Spray hoses run along the underside of a drone's arms, and each inner arm needs one holder for its hose. The arm is a smooth eight-sided aluminium tube, 35 mm across flats with 4 mm corner radii; the hose is 8 mm outside and lies parallel to it. The holder must keep its place on the tube under vibration and a few newtons of pull from the hose. It has 80 mm of free tube length and open space below. It is rinsed daily after contact with pesticide, and 12,000 are needed a year.

One screw can do both jobs. A band follows the tube's eight sides, and its two ears run down and end in a jaw for the hose. A 1.2 mm slit divides ears and jaw, so an M3 screw draws the band onto the tube and the jaw onto the hose together.

Unfilled PA6 flexes better than a glass-filled grade, which suits a band 1.6 mm thick that is opened and closed. It is 7 mm wide and has 0.05 mm of play a side until it is tightened.

The jaw's bore is 7.8 mm, 0.2 mm under the hose. Its mouth is about 6 mm wide, so the hose presses in from below and stays. A recess in one ear stops the nut from turning.

The profile is constant, so the mould parts along the middle, with one side pin for the screw hole.

The model, in CadQuery:

```python
"""Inner clip."""

import math
import cadquery as cq

INNER_FLATS = 35
INNER_CORNER = 4
CLIP_W, CLIP_BAND, CLIP_EAR, CLIP_SCREW, CLIP_HOLE, HOSE_D = 7, 1.6, 3.5, 4.6, 3.2, 8
CLIP_PLAY = 0.05  # a side, until the screw is tight


def cos(angle):
    return math.cos(math.radians(angle))


def sin(angle):
    return math.sin(math.radians(angle))


def octagon(flats, radius):
    reach = flats / 2 / cos(22.5)
    return (
        cq.Workplane("XY", origin=(0, 0, -CLIP_W / 2))
        .polyline([(reach * cos(22.5 + 45 * k), reach * sin(22.5 + 45 * k)) for k in range(8)])
        .close()
        .extrude(CLIP_W)
        .edges("|Z")
        .fillet(radius)
    )


def block(x0, x1, y0, y1):
    return cq.Workplane("XY", origin=(x0, y0, 0)).box(x1 - x0, y1 - y0, CLIP_W, centered=(False, False, True))


def hose_clip(seat, band, radius):
    """A band round a tube, drawn shut by a screw; its two ears end in a jaw for the 8 mm hose."""
    jaw = -radius - 12.5
    screw = -radius - CLIP_SCREW
    hose = cq.Workplane("XY", origin=(0, jaw, 0))
    return (
        band
        .union(block(-CLIP_EAR - 1.8, CLIP_EAR, jaw, -radius))
        .cut(cq.Workplane("XY", origin=(-CLIP_EAR - 2, screw, 0)).box(4, 5.7, CLIP_W))  # keeps the nut from turning
        .union(hose.cylinder(CLIP_W, HOSE_D / 2 + CLIP_BAND))
        .cut(hose.cylinder(CLIP_W, HOSE_D / 2 - 0.1))
        .cut(seat)
        .cut(block(-0.6, 0.6, jaw, 0))
        .cut(block(-8, 8, jaw - 8, jaw - 2.4))
        .cut(cq.Workplane("YZ", origin=(-CLIP_EAR, screw, 0)).circle(CLIP_HOLE / 2).extrude(2 * CLIP_EAR))
    )


seat = octagon(INNER_FLATS + 2 * CLIP_PLAY, INNER_CORNER + CLIP_PLAY)
band = octagon(INNER_FLATS + 2 * CLIP_BAND, INNER_CORNER + CLIP_BAND)

result = hose_clip(seat, band, INNER_FLATS / 2)
```
